At the rear of a switch, a stack of plastic cams is pulled together by one 3.5 mm screw along the axis. Design the piece between the last cam and the screw's head. It turns with the cams and is their rear bearing.

Measure rearward from the last cam's rear face. From this face two opposite dogs stick out 3.5 mm: wings 70° wide and 5.7 mm in radius, on a 6.2 mm round spigot with a 3.8 mm bore. The rear cover surrounds them with a 16.8 mm cup, whose floor is at 5.0 mm. A 5.9 mm hole goes on through the floor to the outside at 6.4 mm. The screw's head is 6.6 mm across and must not rub on the cover.

The turning stack needs a little end float. It is dry and warm in there, with live contacts near by. Yearly need: 100,000.

The screw's pull goes through this piece for the life of the switch, and its outside is a bearing. Glass-filled PBT creeps little and hardly swells with moisture, so both pull and running fit last. It is injection moulded, with the core forming socket and bore.

The head is 11 mm in diameter and 4.7 mm long, which leaves 0.3 mm to the cup's floor. Its socket is 3.7 mm deep, so the 3.5 mm dogs do not bottom and the faces meet. The wings are wider than the head, so the socket is open at the sides.

A 5.6 mm journal runs in the cover's 5.9 mm hole and ends at 6.7 mm. It stands 0.3 mm out of the cover and carries the screw's head clear of it. With the 3.8 mm bore its wall is 0.9 mm, an area of π/4 x (5.6² - 3.8²) = 13 mm² under the screw's pull.

The part in CadQuery (millimetres):

```python
"""End bush. Z = 0 is the last cam's rear face; rearward is -Z."""

from math import cos, radians, sin
import cadquery as cq

DRAFT = 0.5
WALL = 1.2
FIT = 0.05
PLAY = 0.2
INDEX = 45
PITCH = 10
COVER_T = 4.5
STEP = PITCH / 2
CELL = PITCH - WALL
CAM_BORE = 3.8
DOG_R, DOG_HUB, DOG_L, DOG_ARC, DOG_AT = 5.7, 6.2, 3.5, 70, 90 - INDEX / 2
CAM_Z = (CELL + STEP) / 2
BUSH_D, BUSH_HEAD, BUSH_JOURNAL, END_FLOAT = 11, 4.7, 5.6, 0.3
BUSH_L = CAM_Z - PITCH / 2 + COVER_T + END_FLOAT


def polar(radius, angle):
    return radius * cos(radians(angle)), radius * sin(radians(angle))


def dogs(turn=0, play=0):
    """The coupling's section: two opposite wings on a round spigot."""
    section = cq.Sketch()
    for at in (DOG_AT + turn, DOG_AT + turn + 180):
        apex = polar(-2 * play, at)
        section = section.polygon(
            [apex, polar(2 * DOG_R, at - DOG_ARC / 2), polar(2 * DOG_R, at + DOG_ARC / 2), apex]
        )
    return (
        section.circle(DOG_R + play, mode="i")
        .circle(DOG_HUB / 2 + play)
        .clean()
        .vertices()
        .filter(lambda v: abs(v.Center().y) > 0.01)
        .fillet(0.3)
        .reset()
    )


bush = (
    cq.Workplane("XZ")
    .polyline([
        (CAM_BORE / 2, 0), (BUSH_D / 2, 0), (BUSH_D / 2 - 0.1, -BUSH_HEAD), (BUSH_JOURNAL / 2, -BUSH_HEAD),
        (BUSH_JOURNAL / 2, -BUSH_L), (CAM_BORE / 2, -BUSH_L),
    ])
    .close()
    .revolve(360, (0, 0, 0), (0, 1, 0))
)
socket = cq.Workplane("XY").placeSketch(dogs(play=FIT)).extrude(-(DOG_L + PLAY), taper=DRAFT)

result = bush.cut(socket)
```
